This part closes a drone's battery case from above, for good: customers must not be able to open it.

All in mm, centreline x 0, y rearward, z up. The ABS tray below has its rim at z 22.7, with an outline of 30.6 x 73.5 from y −21.5 to 52, corner radius 1.5 and walls 0.95 thick. The rim is open in two places: 9.3 wide in the middle of the front, for the contacts, and 9.5 wide in the +x side round y −11, for a USB-C inlet. The pouch cell in it ends at y 49.8, with its top at z 26.75, and needs 1.5 above it for swelling. The cell must not slide rearward. At the front lies a circuit board, glued to the tray, with its top at z 18.9, which has to be kept down.

The pack is pushed nose first into a bay whose ceiling is at z 29.5, and it mustn't catch there. One per drone, 100,000 a year.

Closed for good, on an ABS tray: that points to ABS and an ultrasonic weld round the rim, with no screws and no glue to cure. Such a weld needs a ridge to melt: a flat rim would touch the tray over its whole 0.95 mm width, and the heat wouldn't gather anywhere. So the program draws the lid as it is moulded, and the rim carries a pointed ridge, 0.35 mm high and 0.44 mm wide at its root, which is left out at the tray's two openings. Before welding, the ridge holds the lid 0.26 mm too high. As it melts, the lid sinks by that much, to the heights given here, and a seam 0.09 mm thick remains.

The height is a sum. From the cell's top at 26.75 mm, 1.55 mm of free space and a 0.95 mm roof bring the lid to z 29.25, which leaves 0.25 mm under the bay's ceiling. The upper front edge is cut back by 1 mm at 45 degrees, to lead the pack in.

Four posts reach down into the tray and locate the lid before it is welded. The front two end at z 18.9, on the board, and hold it down. The rear two stand 0.2 mm behind the cell and stop it. All of them draw in one direction, so a two-plate mould is enough.

CAD program (CadQuery, mm):

```python
"""Battery lid, as it is moulded, with the ridge that melts. For its shape after welding, set welded to True."""

import math
import cadquery as cq

PLAY = 0.1
PACK_W = 30.6
PACK_FRONT = -21.5
PACK_END = 52.0
PACK_SPLIT = 22.7
PACK_TOP = 29.25
PACK_WALL = 0.95
CELL_SIZE, CELL_Y = (28, 50, 10), 24.8  # 1.5 is left above it for swelling
CELL_END = CELL_Y + CELL_SIZE[1] / 2
PACK_BOARD = (27.6, 18.4, 0.8)
PACK_BOARD_Z = 18.1
USB_Y = -11.0


def outline(plan, inset=0.0, z=0.0):
    """The sketch of an oblong (x0, x1, y0, y1, radius), moved inward by inset, at height z."""
    x0, x1, y0, y1, r = plan
    sketch = cq.Sketch().rect(x1 - x0 - 2 * inset, y1 - y0 - 2 * inset)
    if r:
        sketch = sketch.vertices().fillet(r - inset)
    return sketch.moved(cq.Location(((x0 + x1) / 2, (y0 + y1) / 2, z)))


def stack(plan, levels):
    """A body of one outline through levels (height, inset)."""
    sections = [outline(plan, inset, z) for z, inset in levels]
    return cq.Workplane("XY").placeSketch(*sections).loft(ruled=True)


def slope(height, draft):
    return abs(height) * math.tan(math.radians(draft))


def drafted(plan, z0, z1, draft=1.0, inset=0.0):
    """The outline at z0, narrowing toward z1 by the draft."""
    return stack(plan, [(z0, inset), (z1, inset + slope(z1 - z0, draft))])


def prism(plan, z0, z1, inset=0.0):
    return cq.Workplane("XY").placeSketch(outline(plan, inset, z0)).extrude(z1 - z0)


def block(x0, x1, y0, y1, z0, z1, draft, r=0.0):
    return drafted((x0, x1, y0, y1, r), z0, z1, draft)


PACK_PLAN = (-PACK_W / 2, PACK_W / 2, PACK_FRONT, PACK_END, 1.5)


def pack_mouths(grow=0.0):
    """The tray's openings for the contacts and for the USB-C inlet, where the weld's ridge is left out."""
    low = PACK_BOARD_Z + 0.6 - grow
    contacts = block(-4.6 - grow, 4.6 + grow, PACK_FRONT - 2, PACK_FRONT + 2, low, 25, -0.6)
    inlet = block(13.9, 17, USB_Y - 4.7 - grow, USB_Y + 4.7 + grow, low, 25, -0.6)
    return contacts.union(inlet)


def pack_cap(wall=0.0):
    """The lid as a full body, with a lead-in on its nose; with wall, the room inside."""
    shift = wall * math.sqrt(2)
    nose = (
        cq.Workplane("YZ")
        .polyline([
            (PACK_FRONT - 2, PACK_TOP - 3 - shift),
            (PACK_FRONT - 2, PACK_TOP + 2),
            (PACK_FRONT + 3 + shift, PACK_TOP + 2),
        ])
        .close()
        .extrude(20, both=True)
    )
    return drafted(PACK_PLAN, PACK_SPLIT, PACK_TOP - wall, 1, wall).cut(nose)


welded = False

inner, front, back = PACK_W / 2 - PACK_WALL - PLAY, PACK_FRONT + PACK_WALL + PLAY, PACK_END - PACK_WALL - PLAY
lid = pack_cap().cut(pack_cap(PACK_WALL))

# Posts at both ends enter the tray and locate the lid; the front ones hold the board down, and the rear ones stop the cell
for x0, x1, y0, y1, low in (
    (11.8, inner - 0.2, front + 0.1, front + 1.4, PACK_BOARD_Z + PACK_BOARD[2]),
    (7, inner - 0.2, CELL_END + 0.2, back, PACK_SPLIT - 2),
):
    post = block(x0, x1, y0, y1, low, PACK_SPLIT, -0.6, 0.3)
    root_block = block(
        x0 - 0.05, inner + 0.5,
        y0 - 0.05 - 0.5 * (y0 < 0), y1 + 0.05 + 0.4 * (y0 > 0),
        PACK_SPLIT, PACK_TOP, -0.6,
    ).intersect(pack_cap(0.3))
    post = post.union(root_block)
    lid = lid.union(post).union(post.mirror("YZ"))

if not welded:
    middle, root, tip = PACK_WALL / 2, PACK_SPLIT + 0.09, PACK_SPLIT - 0.26  # the melt spreads over the rim, 0.09 thick
    film = prism(PACK_PLAN, PACK_SPLIT, root, -0.1).cut(prism(PACK_PLAN, PACK_SPLIT, root, PACK_WALL + 0.01))
    ridge = stack(PACK_PLAN, [(root, middle - 0.22), (tip, middle - 0.02)]).cut(
        stack(PACK_PLAN, [(root, middle + 0.22), (tip, middle + 0.02)])
    )
    mouths = pack_mouths(0.3)
    lid = lid.cut(film.cut(mouths)).union(ridge.cut(mouths))

result = lid
```
